The right wall of a spraying drone's battery bay carries the rear leg and the tail, and hands their loads to the centre frame; 4,000 a year. With x forward, y left and z up from the ground under the aircraft's centre, its outer face at y -103 meets a frame bracket that reaches back to x -121 (M4 at x -16, z 243 and 261) and the leg (M4 at x -173, z 236 and 283; 4.2 mm screws at x -221, z 224 and 274), while a partition ends against its inner face at y -100 (4.2 mm screws at x -112, z 243, 261 and 312, the lower two through the bracket as well), and the tail housing bears on it at x -236 (M4 at y -56, z 228 and 284). A tank lies above z 284 ahead of x -103, a battery slides past inside y -95, and a landing lifts the leg's foot at (-326, -243) with 300 N.

A flat sheet on edge carries the upward load well, while partition and tail housing tie it against the foot's sideways lever. I cut it by laser from 3 mm 5052-H32, fold it once and anodise it.

The worst section is just ahead of the partition, where the top edge steps down to z 281 to stay under the tank. There 85 mm of height remains. The moment is at most 300 N × 220 mm = 66 N m, and 3 × 85² / 6 = 3,610 mm³ gives 18 MPa, far below the alloy's yield. Behind the step the wall rises to z 328 and takes in the partition's top screw.

The rear edge folds inward to y -47. This flange gives the tail housing a flat seat and stiffens the free end. Places where a screw needs a thread in the wall are 5.4 mm holes for clinch nuts; the others are 4.5 mm clearance holes.

The part in CadQuery (millimetres):

```python
"""Bay side right."""

import cadquery as cq

ARM_Z = 252
CLEAR = {2.9: 3.4, 3: 3.4, 4: 4.5, 4.2: 4.5, 5: 5.5, 6: 6.6}  # ISO 273 clearance holes
BAY_Y, BAY_T, BAY_BACK = 100, 3, -236
LEG_EARS, LEG_BOSSES = [(-173, 283), (-173, 236)], [(-221, 224), (-221, 274)]
THICK_R = 4
CLINCH_HOLE = 5.4
WEB_SCREWS = [(-16, ARM_Z - 9), (-16, ARM_Z + 9)]
BAY_SIDE = [(-6, 281, 3), (-6, 228, 6), (-30, 185, 6), (-215, 212), (BAY_BACK, 212), (BAY_BACK, 313), (-222, 313), (-125, 328, 6), (-106, 328, 3), (-106, 281, 2)]
BAY_FLANGE_Y = 47
PARTITION_SCREWS = [(-112, ARM_Z - 9), (-112, ARM_Z + 9), (-112, 312)]
TAIL_SCREWS = [(y, z) for y in (56, -56) for z in (228, 284)]

face, inside = BAY_Y + BAY_T, BAY_BACK + BAY_T

# Side outline in (x, z), extruded toward -y
side = cq.Workplane("XZ").polyline([corner[:2] for corner in BAY_SIDE]).close().extrude(110)
for x, z, *radius in BAY_SIDE:
    if radius:
        side = side.edges(cq.selectors.NearestToPointSelector((x, -55, z))).fillet(radius[0])

# Bent sheet: web and rear flange
sheet = (
    cq.Workplane("XY", origin=(0, 0, 180))
    .polyline([(0, -face), (BAY_BACK, -face), (BAY_BACK, -BAY_FLANGE_Y), (inside, -BAY_FLANGE_Y), (inside, -BAY_Y), (0, -BAY_Y)])
    .close()
    .extrude(150)
    .edges(cq.selectors.NearestToPointSelector((BAY_BACK, -face, 255)))
    .fillet(THICK_R + BAY_T)
    .edges(cq.selectors.NearestToPointSelector((inside, -BAY_Y, 255)))
    .fillet(THICK_R)
)

# Holes through the web and the flange
web = cq.Workplane("XZ", origin=(0, -BAY_Y + 1, 0))
screw_holes = web.pushPoints(WEB_SCREWS + PARTITION_SCREWS + LEG_BOSSES).circle(CLEAR[4] / 2).extrude(11)
ear_holes = web.pushPoints(LEG_EARS).circle(CLINCH_HOLE / 2).extrude(11)
tail_holes = (
    cq.Workplane("YZ", origin=(BAY_BACK, 0, 0))
    .pushPoints(TAIL_SCREWS[2:])
    .circle(CLINCH_HOLE / 2)
    .extrude(BAY_T)
)

result = sheet.intersect(side).cut(screw_holes).cut(ear_holes).cut(tail_holes)
```
